The video camera of an indoor racing hovercraft sits at the bow, where it gets knocked on the lens and on its upright aerial. This piece holds it, level and facing forward, with the lens axis 11.5 mm above the deck. The camera weighs 3 g and has two upright boards, each 13.9 wide, 12 high and 0.8 thick. From a line through two 2.2 mm deck holes 26 mm apart, their rear faces lie 2.6 ahead and 3.2 behind. The parts between them are 11.9 wide and start 1 mm above the boards' lower edge. The lens barrel is 8 mm across. Leads leave at the back and go down a deck slot that begins 8 mm behind the line. It should go in from above without tools; 1,000 a year are needed.

I print this mount in PETG as it stands on the deck, so the pocket opens upward and needs no support. The camera slides down into it.

The pocket is 14.2 mm wide, 0.3 mm more than the boards. The front board drops into a 1.1 mm slot between the front wall and a rib on each cheek. The ribs stand 12.2 mm apart, so the parts between the boards pass while the board's edges overlap them by about 0.85 mm a side. They rise to 12.4 mm, above the lens axis, so a blow on the lens or aerial goes into the cheeks.

The floor is 5.4 mm high. With 1.1 mm of adhesive foam tape under the camera's middle, the lens axis comes to 11.5 mm, and the tape keeps the camera from lifting out. A 1.8 mm sill holds the rear board's foot. The front wall has a 9.4 mm notch for the barrel. Two ears, 2 mm thick, take the screws, and the body ends 1.5 mm short of the lead slot.

The part in build123d (millimetres):

```python
"""Camera mount. Plinth, two raked cheeks with a rib each, a front wall notched for the lens, and two ears."""

from build123d import *

SIDES = (-1, 1)  # port, starboard
M2_PRINTED = 2.4
LEAD_IN = 0.3
CAMERA_W, CAMERA_H = 13.9, 12
CAMERA_PLAY = 0.3
CAMERA_CORE_W = 11.9
CAMERA_BOARD_T = 0.8
SENSOR_Y, SENDER_Y = 2.6, -3.2  # rear faces of the two boards
BARREL_D = 8
MOUNT_W, MOUNT_H, MOUNT_FLOOR = 18.6, 12.4, 5.4
MOUNT_AFT_Y, MOUNT_FRONT_Y, MOUNT_CHEEK_Y = -6.5, 5, 0
MOUNT_SILL = 1.8  # holds the camera's foot from behind
MOUNT_RIB_L = 2.4  # a rib on each cheek stands behind the sensor board to above the lens axis, and takes blows on lens and aerial
EAR_X, EAR_SPAN, EAR_L, EAR_T = 13, 31, 8, 2

with BuildPart() as mount:
    with BuildSketch(Plane.YZ):
        Polygon((MOUNT_AFT_Y, 0), (MOUNT_FRONT_Y, 0), (MOUNT_FRONT_Y, MOUNT_H), (MOUNT_CHEEK_Y, MOUNT_H), (MOUNT_AFT_Y, MOUNT_FLOOR + MOUNT_SILL), align=None)
    extrude(amount=MOUNT_W / 2, both=True)
    front = SENSOR_Y + CAMERA_BOARD_T + CAMERA_PLAY / 2
    for z, depth in ((MOUNT_FLOOR, front - SENDER_Y + CAMERA_PLAY / 2), (MOUNT_FLOOR + MOUNT_SILL, front - MOUNT_AFT_Y)):
        with Locations((0, front, z)):
            Box(CAMERA_W + CAMERA_PLAY, depth, MOUNT_H, align=(Align.CENTER, Align.MAX, Align.MIN), mode=Mode.SUBTRACT)
    chamfer([e for e in mount.edges().filter_by(Axis.Y).group_by(Axis.Z)[-1] if abs(e.center().X) < CAMERA_W / 2 + CAMERA_PLAY], LEAD_IN)
    with BuildSketch(Plane.YZ):  # ribs, with a lead-in for the sensor board
        face = SENSOR_Y - CAMERA_PLAY / 2
        Polygon((face - MOUNT_RIB_L, MOUNT_FLOOR), (face, MOUNT_FLOOR), (face, MOUNT_H - LEAD_IN), (face - LEAD_IN, MOUNT_H), (face - MOUNT_RIB_L, MOUNT_H), align=None)
    extrude(amount=MOUNT_W / 2, both=True)
    with Locations((0, face, MOUNT_FLOOR)):
        Box(CAMERA_CORE_W + CAMERA_PLAY, MOUNT_RIB_L, MOUNT_H, align=(Align.CENTER, Align.MAX, Align.MIN), mode=Mode.SUBTRACT)
    with BuildSketch(Plane.XZ):
        with Locations((0, MOUNT_FLOOR + CAMERA_H)):
            SlotCenterToCenter(CAMERA_H, BARREL_D + 1.4, rotation=90)
    extrude(amount=-MOUNT_FRONT_Y, mode=Mode.SUBTRACT)
    with BuildSketch():
        RectangleRounded(EAR_SPAN, EAR_L, 1)
    extrude(amount=EAR_T)
    with Locations(*[(s * EAR_X, 0, EAR_T) for s in SIDES]):
        Hole(M2_PRINTED / 2)

result = mount.part
```
